We need the spindle of an actuator that pushes and pulls 2,000 N at 83 rpm, with 2.8 N m of torque. Zero is the upper face of its worm wheel.

Below zero come the wheel (bore 12 mm, 12 mm long, keyway for a 4 × 4 × 10 mm key centred at −6 mm) and then a thrust bearing (bore 12 mm, 15.9 mm wide). Both must be clamped together from the lower end by a washer and an M5 screw.

Above zero runs a bronze nut, Tr14×4 right hand and 29.4 mm long. Its underside travels from 0, where it stops on the wheel, to 104 mm. That underside has a recess 17.6 mm wide and 3.5 mm deep. At the top a bush, bore 8 mm and 7 mm long, is held by another M5 screw; its lower face, at 133.4 mm, stops the nut. Greased for life; two a year.

Thrust both ways and torque go through one slender bar, so it is C45, turned from bar, with the thread cut against the tailstock.

A collar, 17 mm across and 3 mm high, bears on the wheel and disappears into the nut's recess, so the nut can come right down. The wheel's seat is 12.02 mm for a press fit, and the bearing's is 11.99 mm to slip on. The shank is 27.5 mm long, 0.4 mm less than wheel and bearing together, so the washer clamps them and not the shaft.

Above the collar a 9.4 mm relief with 1.5 mm radii gives the threading tool its run-out. The thrust makes 2,000/69 = 29 MPa there, and the torque 16 × 2,800/(π × 9.4³) = 17 MPa of shear: together √(29² + 3 × 17²) = 41 MPa, where C45 yields above 300. The thread runs from 10 to 133.4 mm, and its end is the shoulder for the bush. A 7.95 mm tip, 4 mm long, centres that bush and ends inside it, so that its screw clamps the bush and not the tip. Both ends have M5 threads with 60 degree centres.

The model, in FreeCAD:

```python
"""Lead screw. The origin is the collar's face that bears on the worm wheel."""

import math
import FreeCAD as App
import Part
from FreeCAD import Vector

TAP_DRILL = {3: 2.5, 4: 3.3, 5: 4.2, 6: 5.0, 12: 10.2}
DRILL_POINT = 118
LEAD_IN = 0.5
SMALL_EDGE = 0.3
SLIP = 0.05
STROKE = 100
OVERRUN = 2
MOTOR_Z = 42
WHEEL_FACE = 7
HUB_LENGTH = 5
KEY = 4
KEY_LENGTH = 10
KEY_SEAT_DEPTH = 2.5
BEARING_BORE = 12
SHOULDER_Z = MOTOR_Z + WHEEL_FACE / 2
WHEEL_Z = SHOULDER_Z - WHEEL_FACE - HUB_LENGTH
KEY_Z = (WHEEL_Z + SHOULDER_Z) / 2
SCREW_D, SCREW_LEAD, SCREW_ROOT_D, FLANK_ANGLE = 14, 4, 9.5, 15
SCREW_PITCH_D = SCREW_D - SCREW_LEAD / 2
SCREW_GROOVE = 2.1
COLLAR_D, COLLAR, SCREW_RELIEF_D, SCREW_RELIEF, SCREW_RELIEF_R = 17, 3, 9.4, 7, 1.5
WHEEL_SEAT_D, WHEEL_SEAT, JOURNAL_D, SEAT_LENGTH = BEARING_BORE + 0.02, 11.5, BEARING_BORE - 0.01, 27.5  # the wheel is pressed on, the bearing slips on
TIP_THREAD, TIP_TAP_DEPTH, TIP_DRILL_DEPTH, TIP_MOUTH_D, CENTRE_ANGLE = 5, 15, 18, 5.6, 60
GUIDE_BORE = 8
TIP_D, TIP_LENGTH = GUIDE_BORE - SLIP, 4
NUT_LAND = 9.4
NUT_SPIGOT = 14
CAM_RAMP, CAM_CREST = 2.2, 1.6
CAM_FROM = NUT_LAND + CAM_RAMP
CAM_TO = CAM_FROM + CAM_CREST
NUT_FLANGE = CAM_TO + CAM_RAMP
NUT_LOW = SHOULDER_Z + OVERRUN
NUT_HIGHEST = NUT_LOW + STROKE + OVERRUN
SCREW_LENGTH = NUT_HIGHEST + NUT_FLANGE + NUT_SPIGOT - SHOULDER_Z


def half_section(*points):
    """The outline (radius, height) of a turned piece."""
    return Part.makePolygon([Vector(r, 0, z) for r, z in points + points[:1]])


def turned(*points):
    """The solid turned about Z from its outline (radius, height)."""
    return Part.Face(half_section(*points)).revolve(Vector(0, 0, 0), Vector(0, 0, 1), 360)


def tapped_hole(d, tapped, drilled):
    """The room of a blind tapped hole whose mouth is at the origin."""
    core = TAP_DRILL[d] / 2
    point = core / math.tan(math.radians(DRILL_POINT / 2))
    return turned((0, 0), (d / 2, 0), (d / 2, -tapped), (core, -tapped), (core, -drilled), (0, -drilled - point))


def thread_groove(root_d, open_d, pitch_d, width, flank, lead, turns):
    """The right-hand turns of a thread's groove, starting on +x; width is taken on the pitch diameter."""
    half = [width / 2 + side * abs(d - pitch_d) / 2 * math.tan(math.radians(flank)) for side, d in ((-1, root_d), (1, open_d))]
    path = Part.Wire(Part.makeLongHelix(lead, lead * turns, pitch_d / 2, 0).Edges)
    outline = half_section((root_d / 2, -half[0]), (open_d / 2, -half[1]), (open_d / 2, half[1]), (root_d / 2, half[0]))
    room = path.makePipeShell([outline], True, True)
    if room.Volume < 0:
        room.reverse()
    return room


journal, seat, root, crest, tip, c = JOURNAL_D / 2, WHEEL_SEAT_D / 2, SCREW_RELIEF_D / 2, SCREW_D / 2, TIP_D / 2, LEAD_IN
start, top = COLLAR + SCREW_RELIEF, SCREW_LENGTH + TIP_LENGTH
first_turn = start // SCREW_LEAD
turns = math.ceil(SCREW_LENGTH / SCREW_LEAD) + 1 - first_turn
groove = thread_groove(SCREW_ROOT_D, SCREW_D + 1, SCREW_PITCH_D, SCREW_GROOVE, FLANK_ANGLE, SCREW_LEAD, turns)
screw = turned((0, -SEAT_LENGTH), (journal - c, -SEAT_LENGTH), (journal, c - SEAT_LENGTH), (journal, -WHEEL_SEAT), (seat, -WHEEL_SEAT), (seat, 0), (COLLAR_D / 2, 0), (COLLAR_D / 2, COLLAR),
               (root, COLLAR), (root, start), (crest, start), (crest, SCREW_LENGTH),
               (tip, SCREW_LENGTH), (tip, top - SMALL_EDGE), (tip - SMALL_EDGE, top), (0, top))
relief_edges = [e for e in screw.Edges if isinstance(e.Curve, Part.Circle) and abs(e.Curve.Radius - root) < 0.01]
screw = screw.makeFillet(SCREW_RELIEF_R, relief_edges)
# the seam of the turned faces is kept clear of the joints between the groove's turns
screw = screw.rotated(Vector(0, 0, 0), Vector(0, 0, 1), 180)
screw = screw.cut(groove.translated(Vector(0, 0, first_turn * SCREW_LEAD)))

mouth = TIP_MOUTH_D / 2 / math.tan(math.radians(CENTRE_ANGLE / 2))
for room in (tapped_hole(TIP_THREAD, TIP_TAP_DEPTH, TIP_DRILL_DEPTH),
             Part.makeCone(0, TIP_MOUTH_D / 2, mouth, Vector(0, 0, -mouth))):
    screw = screw.cut(room.translated(Vector(0, 0, top)))
    screw = screw.cut(room.rotated(Vector(0, 0, 0), Vector(1, 0, 0), 180).translated(Vector(0, 0, -SEAT_LENGTH)))

key_x, key_r = BEARING_BORE / 2 - KEY_SEAT_DEPTH, KEY / 2
key_low = KEY_Z - SHOULDER_Z - KEY_LENGTH / 2
key_high = key_low + KEY_LENGTH
a, b = Vector(key_x, -key_r, key_low + key_r), Vector(key_x, key_r, key_low + key_r)
d, e = Vector(key_x, key_r, key_high - key_r), Vector(key_x, -key_r, key_high - key_r)
slot = Part.Wire([
    Part.Arc(a, Vector(key_x, 0, key_low), b).toShape(),
    Part.LineSegment(b, d).toShape(),
    Part.Arc(d, Vector(key_x, 0, key_high), e).toShape(),
    Part.LineSegment(e, a).toShape(),
])
screw = screw.cut(Part.Face(slot).extrude(Vector(KEY, 0, 0)))

result = screw
Part.show(result)
```
